- Closes the rear of a 58 mm servo motor; houses its brake and rear bearing, and carries resolver, cover and cable outlet.
- Datum: joint face to the housing, z to the rear, y up.
- Housing: 53 H7 bore; four M2.5 tie screws at x ±25.5, y ±13.5, driven from behind, about 1 kN each when hot.
- Brake: 48.6 mm across, seated at z 20, centred in the bearing's pocket by a spigot 1.2 mm long, held by three M2.5 screws on a 22.3 mm radius, one at 0 degrees. Screw heads at its front reach a radius of 24.7 mm.
- Bearing: 30 mm outside, z 21.25 to 30.25, 54 N radial and 158 N rearward.
- Resolver: 37 mm across, front face at z 35.5, three M2.5 screws on a 21 mm radius, one at 90 degrees.
- Cover: 50.2 mm bore, rim at z 21 with a 50 x 1 mm O-ring under it; three M2.5 screws on a 22.2 mm radius at 20, 160 and 270 degrees.
- Cable outlet: flat at y 29, two M2.5 screws at x ±8.8, z 8.8. Fourteen wires rise to it over the brake, above y 22.2.
- One bare earth screw. Body to IP65, 114 °C; 10,000 a year.

So many seats, posts and wire ways in one piece call for a casting. I die-cast it in A380 with two side slides, machine the seats and paint the outside.

Spigot, brake chamber and bearing pocket are turned from the front in one chucking, so the bearing lines up with the housing. The chamber is 49 mm, 0.2 mm clear of the brake all round, and opens to 50 mm at its mouth for the screw heads. A channel 14 mm wide over the brake leads the wires to a 9.2 x 7 mm window in the top.

The tie screws bear on a lip 2.5 mm thick. The slides form notches for their heads, and 5 mm grooves let a straight key in from behind.

Three posts, 6 mm wide, reach back to z 40.2. The resolver sits in a turned recess in them and stands 0.3 mm proud, so its clamp grips it. Shorter lugs take the cover and earth screws.

The part in CadQuery (millimetres):

```python
"""Rear bracket, drawn from its joint face. Values named ..._AT count from the motor's front mounting face, 61 mm ahead of it."""

import math
import cadquery as cq

FRAME = 58
CAST_STOCK = 0.4  # on the machined faces of the die castings
DRAFT_OUT = 1.2
DRAFT_IN = 2.2
CAST_R = 0.5
LEAD_IN = 0.4
PLATE_T = 3
POCKET_PLAY = 0.01  # the bearing's pocket is H7, and the outer ring slides in it
HOUSING_L = 58
ROUND_D, FLAT_W, EDGE_R = 55.6, 34, 0.9
TIE_X = 25.5
TIE_Y = 13.5
STATOR_D = 53
BRACKET_AT = PLATE_T + HOUSING_L
BRACKET_L, LIP_T, BRACKET_ROUND_D, PAD_W = 21, 2.5, 56.8, 22.8
BOX_W, BOX_FOOT, BOX_STOCK = 50.6, 11, 0.8
NOTCH_X, NOTCH_FROM, NOTCH_TO, NOTCH_END, NOTCH_R = 22.8, 10.1, 24, 13.8, 3.2
HEAD_GROOVE_D = 5  # lets the tie screws and a straight driver in from the rear
REAR_SPIGOT_L, SPIGOT_PLAY = 2.5, 0.04  # the spigot is h8, in the housing's H7 bore
CHAMBER_D, CHAMBER_L, CHAMBER_STOCK, REAR_WALL = 49, 20, 0.6, 3
CHAMBER_MOUTH_D, CHAMBER_MOUTH_L = 50, 1.3  # bored clear of the heads of the brake's end plate screws
COVER_SPIGOT_D = 50
REAR_BEARING = (10, 30, 9)  # 6200
REAR_BOSS_D, REAR_BOSS_END, REAR_STOP_D = 35.8, 31.8, 25
CHANNEL_W, CHANNEL_TOP, CHANNEL_END = 14, 27, 18.5  # wire way over the brake
WINDOW_W, WINDOW_FROM, WINDOW_TO, WINDOW_R, WINDOW_EDGE = 9.2, 7.5, 14.5, 2.6, 0.3
WIRE_PORT = (3.1, 7.8, 19.5, 24.9)  # one each side, for the resolver's wires and the earth wire: from x, to x, from height, to radius
BOX_POCKET = [(11.8, 26.3), (11.8, 23.8), (18.6, 19), (20.3, 19), (20.3, 26.3)]
POST_R, POST_W, POST_END, POST_ANGLES = 21, 6, 40.2, (90, 210, 330)  # three posts carry the resolver, which stands 0.3 above them
LUG_R, LUG_W, LUG_END, LUG_ANGLES = 22.2, 5.2, 29, (20, 160, 270)  # three lugs carry the cover, which fits one way only
EARTH_R, EARTH_ANGLE = 21.2, 137  # a fourth lug, left bare, takes the earth screw
BRAKE_SPIGOT_L = 1.2
BEARING_FLOAT = 0.05  # the brake seats on the chamber's floor, and its spigot stops short of the rear bearing
BRAKE_SCREW_R = 22.3
WIRE_FLAT = 22.2
BRAKE_SEAT_AT = BRACKET_AT + CHAMBER_L
REAR_BEARING_AT = BRAKE_SEAT_AT + BRAKE_SPIGOT_L + BEARING_FLOAT
RESOLVER_D = 37
RESOLVER_AT = 96.5
RESOLVER_SEAT_D = RESOLVER_D + SPIGOT_PLAY
OUTLET_SCREW_X = 8.8
OUTLET_SCREW_Y = 8.8
CAP_SCREWS = {2.5: (0.45, 4.5, 2.5, 2), 3: (0.5, 5.5, 3, 2.5), 4: (0.7, 7, 4, 3), 5: (0.8, 8.5, 5, 4), 6: (1, 10, 6, 5)}
SMALL = 2.5
SMALL_CLEAR = 2.8
TIE_CLEAR = 2.9


def slope(angle):
    return math.tan(math.radians(angle))


def tap_drill(d):
    return d - CAP_SCREWS[d][0]


def outline(points):
    """A polygon. A third number breaks that corner: a chamfer, or a radius if it is negative."""
    sketch = cq.Sketch().polygon([p[:2] for p in [*points, points[0]]])
    for x, y, size in (p for p in points if len(p) > 2):
        corner = sketch.reset().vertices(cq.selectors.NearestToPointSelector((x, y, 0)))
        sketch = corner.chamfer(size) if size > 0 else corner.fillet(-size)
    return sketch.reset()


def turned(points):
    """A turned piece, from the (radius, z) corners of half its section."""
    return cq.Workplane("XZ").placeSketch(outline(points)).revolve(360, (0, 0, 0), (0, 1, 0))


def tap_lead(d, flat=False):
    """How much deeper than its thread a hole is drilled; over a thin floor, a flat drill and a bottoming tap need less."""
    return (1.6 if flat else 3) * CAP_SCREWS[d][0]


def tapped(d, thread_depth, flat=False):
    """A blind hole down from z = 0, with the drill's point unless it is flat, and its thread at the major diameter."""
    r, depth = tap_drill(d) / 2, thread_depth + tap_lead(d, flat)
    return turned([(0, 0), (d / 2, 0), (d / 2, -thread_depth), (r, -thread_depth), (r, -depth), (0, -depth - (0 if flat else r / slope(59)))])


def round_the_axis(r, angles):
    return [(r * math.cos(math.radians(angle)), r * math.sin(math.radians(angle))) for angle in angles]


TIE_PLACES = [(sx * TIE_X, sy * TIE_Y) for sx in (1, -1) for sy in (1, -1)]
POST_THREAD_L = 5.5
LUG_THREAD_L = 6
OUTLET_THREAD_L = 4.5


def cross_outline(round_d, across, flat_w, box_w=0, box_top=0, edge=EDGE_R):
    """The frame's section: a round with four flats, and the terminal box on top if it has a width."""
    section = cq.Sketch().circle(round_d / 2).rect(across, flat_w).rect(flat_w, across)
    if box_w:
        section = section.push([(0, (BOX_FOOT + box_top) / 2)]).rect(box_w, box_top - BOX_FOOT).reset()
    return (
        section.clean()
        .vertices()
        .filter(lambda v: math.hypot(v.X, v.Y) > round_d / 2 + 0.5 and max(abs(v.X), abs(v.Y)) > across / 2 - 0.01)
        .fillet(edge)
        .reset()
    )


def screw_notch():
    """The room for the heads of the two tie screws on the +x side, which a slide forms."""
    reach, lean = FRAME / 2 + 6, slope(4)
    rise = lean * (reach - NOTCH_X)
    corners = [(NOTCH_X, NOTCH_FROM, -NOTCH_R), (reach, NOTCH_FROM - rise / 2), (reach, NOTCH_TO + rise), (NOTCH_X, NOTCH_TO, -0.8)]
    under_slope = (
        cq.Workplane("XZ")
        .polyline([(NOTCH_X - 1, 0), (reach + 1, 0), (reach + 1, NOTCH_END + rise + lean), (NOTCH_X - 1, NOTCH_END - lean)])
        .close()
        .extrude(-FRAME)
    )
    notch = (
        cq.Workplane(origin=(0, 0, LIP_T))
        .placeSketch(outline(corners))
        .extrude(NOTCH_END - LIP_T + rise + 1)
        .intersect(under_slope)
        .edges()
        .filter(lambda e: e.positionAt(0.5).x < reach - 0.1 and e.positionAt(0.5).z > NOTCH_END - 0.1)
        .fillet(CAST_R)
    )
    return notch.mirror("XZ", union=True)


def bracket_core():
    """The brake's chamber and the wire channel over it, as cast."""
    s, start = CAST_STOCK, -REAR_SPIGOT_L - CAST_STOCK
    floor, pocket, pocket_end = CHAMBER_D / 2 - CHAMBER_STOCK, REAR_BEARING[1] / 2 - s, REAR_BEARING_AT + REAR_BEARING[2] - BRACKET_AT - s
    chamber = turned([(0, start), (floor + slope(DRAFT_IN) * (CHAMBER_L - s - start), start), (floor, CHAMBER_L - s, -0.8), (pocket + 0.1, CHAMBER_L - s),
                      (pocket - 0.45, pocket_end, -0.8), (REAR_STOP_D / 2, pocket_end), (REAR_STOP_D / 2 - 0.15, REAR_BOSS_END), (0, REAR_BOSS_END)])
    half = CHANNEL_W / 2
    way = outline([(-half, 18), (half, 18), (half, CHANNEL_TOP, -1.2), (-half, CHANNEL_TOP, -1.2)])
    channel = cq.Workplane(origin=(0, 0, start)).placeSketch(way).extrude(CHANNEL_END - start, taper=DRAFT_IN)
    return chamber.union(channel)


def bracket_casting():
    s, wall_end = CAST_STOCK, CHAMBER_L + REAR_WALL
    joint = cq.Workplane(origin=(0, 0, -s))
    body = joint.placeSketch(cross_outline(BRACKET_ROUND_D, FRAME, PAD_W, BOX_W, FRAME / 2 + BOX_STOCK)).extrude(BRACKET_L + s, taper=DRAFT_OUT)
    lip = cq.Workplane(origin=(0, 0, -s)).placeSketch(cross_outline(ROUND_D, FRAME, FLAT_W)).extrude(LIP_T + s, taper=DRAFT_OUT)
    spigot, boss = STATOR_D / 2 + s, REAR_BOSS_D / 2
    middle = turned([(0, -REAR_SPIGOT_L - s), (spigot - 0.1, -REAR_SPIGOT_L - s), (spigot + 0.05, -s), (spigot - 2, -s), (spigot - 2, BRACKET_L), (COVER_SPIGOT_D / 2, BRACKET_L),
                     (COVER_SPIGOT_D / 2 - 0.15, wall_end, 0.3), (boss, wall_end, -0.6), (boss - 0.3, REAR_BOSS_END), (0, REAR_BOSS_END)])
    casting = body.union(lip).union(middle)
    for r, width, end, angles in ((POST_R, POST_W, POST_END + s, POST_ANGLES), (LUG_R, LUG_W, LUG_END, LUG_ANGLES), (EARTH_R, LUG_W, LUG_END, [EARTH_ANGLE])):
        inner = boss - 1.4 + width / 2 if end > REAR_BOSS_END else boss
        post = (
            cq.Workplane(origin=(0, 0, wall_end))
            .moveTo((r + inner) / 2, 0)
            .slot2D(r - inner + width, width)
            .extrude(end - wall_end, taper=1.5 if end > REAR_BOSS_END else 2)
        )
        for angle in angles:
            casting = casting.union(post.rotate((0, 0, 0), (0, 0, 1), angle))
    casting = casting.cut(bracket_core())

    notch = screw_notch()
    casting = casting.cut(notch).cut(notch.rotate((0, 0, 0), (0, 0, 1), 180))
    pocket = (
        cq.Workplane(origin=(0, 0, BRACKET_L))
        .placeSketch(outline([(x, y, -0.9) for x, y in BOX_POCKET]))
        .extrude(LIP_T - BRACKET_L, taper=DRAFT_IN)
    )
    casting = casting.cut(pocket).cut(pocket.mirror("YZ"))

    groove = BRACKET_L - NOTCH_END + 0.7
    groove_r = HEAD_GROOVE_D / 2
    head_groove = turned([(0, BRACKET_L - groove), (groove_r, BRACKET_L - groove), (groove_r + groove * slope(DRAFT_OUT), BRACKET_L), (0, BRACKET_L)])
    for x, y in TIE_PLACES:
        casting = casting.cut(head_groove.translate((x, y, 0)))

    # Each wire port notches the cover's spigot, and goes on through the wall inside the O-ring's land
    x0, x1, low, high = WIRE_PORT
    for start, stop, reach, more in ((wall_end, BRACKET_L, COVER_SPIGOT_D / 2 + 1, 0.16), (BRACKET_L, CHANNEL_END, high, 0)):
        near, mid, far = [(x, math.sqrt(reach**2 - x**2)) for x in (x0 - more, (x0 + x1) / 2, x1 + more)]
        port = (
            cq.Workplane(origin=(0, 0, start))
            .moveTo(x0 - more, low - more)
            .lineTo(x1 + more, low - more)
            .lineTo(*far)
            .threePointArc(mid, near)
            .close()
            .extrude(stop - start, taper=3)
        )
        casting = casting.cut(port).cut(port.mirror("YZ"))
    return casting


def bracket_spigot():
    r = (STATOR_D - SPIGOT_PLAY) / 2
    return [(CHAMBER_D / 2 - 1, -REAR_SPIGOT_L), (r, -REAR_SPIGOT_L, LEAD_IN), (r, 0), (FRAME * 0.7, 0)]


def bracket_bore():
    pocket, stop = (REAR_BEARING[1] + POCKET_PLAY) / 2, REAR_BEARING_AT + REAR_BEARING[2] - BRACKET_AT
    mouth, step = CHAMBER_MOUTH_D / 2, CHAMBER_MOUTH_L - REAR_SPIGOT_L
    return [(mouth, -REAR_SPIGOT_L), (mouth, step), (CHAMBER_D / 2, step + mouth - CHAMBER_D / 2),
            (CHAMBER_D / 2, CHAMBER_L, -CAST_R), (pocket, CHAMBER_L, 0.3), (pocket, stop), (REAR_STOP_D / 2 - 1, stop)]


OUTLET_SCREWS = [(side * OUTLET_SCREW_X, OUTLET_SCREW_Y) for side in (1, -1)]

top, below = cq.Plane(origin=(0, FRAME / 2, 0), xDir=(1, 0, 0), normal=(0, 1, 0)), -REAR_SPIGOT_L - 1
seat = RESOLVER_AT - BRACKET_AT
bracket = (
    bracket_casting()
    .cut(turned([(0, below), (0, -REAR_SPIGOT_L), *bracket_spigot(), (FRAME * 0.7, below)]))
    .cut(turned([(0, -REAR_SPIGOT_L), *bracket_bore(), (0, bracket_bore()[-1][1])]))
    .cut(cq.Workplane(top).rect(2 * FRAME, 2 * FRAME).extrude(5))
    .cut(cq.Workplane(origin=(0, 0, POST_END)).rect(2 * FRAME, 2 * FRAME).extrude(5))
    .cut(turned([(0, seat), (RESOLVER_SEAT_D / 2, seat), (RESOLVER_SEAT_D / 2, POST_END - 0.3), (RESOLVER_SEAT_D / 2 + 0.3, POST_END), (0, POST_END)]))
    .cut(cq.Workplane().pushPoints(TIE_PLACES).circle(TIE_CLEAR / 2).extrude(LIP_T))
    .cut(cq.Workplane(origin=(0, 0, CHAMBER_L)).polarArray(BRAKE_SCREW_R, 0, 360, 3).circle(SMALL_CLEAR / 2).extrude(REAR_WALL))
)

for x, y in round_the_axis(POST_R, POST_ANGLES):
    bracket = bracket.cut(tapped(SMALL, POST_THREAD_L).translate((x, y, POST_END)))
for x, y in round_the_axis(LUG_R, LUG_ANGLES) + round_the_axis(EARTH_R, [EARTH_ANGLE]):
    bracket = bracket.cut(tapped(SMALL, LUG_THREAD_L).translate((x, y, LUG_END)))

window = (
    cq.Workplane(top)
    .center(0, -(WINDOW_FROM + WINDOW_TO) / 2)
    .rect(WINDOW_W, WINDOW_TO - WINDOW_FROM)
    .extrude(WIRE_FLAT - FRAME / 2)
    .edges("|Y")
    .fillet(WINDOW_R)
)
window_rim = cq.selectors.BoxSelector(
    (-WINDOW_W / 2 - 0.1, FRAME / 2 - 0.1, WINDOW_FROM - 0.1),
    (WINDOW_W / 2 + 0.1, FRAME / 2 + 0.1, WINDOW_TO + 0.1),
)
bracket = bracket.cut(window).edges(window_rim).chamfer(WINDOW_EDGE)

outlet_hole = tapped(SMALL, OUTLET_THREAD_L, flat=True).rotate((0, 0, 0), (1, 0, 0), -90)
for x, y in OUTLET_SCREWS:
    bracket = bracket.cut(outlet_hole.translate((x, FRAME / 2, y)))

result = bracket
```
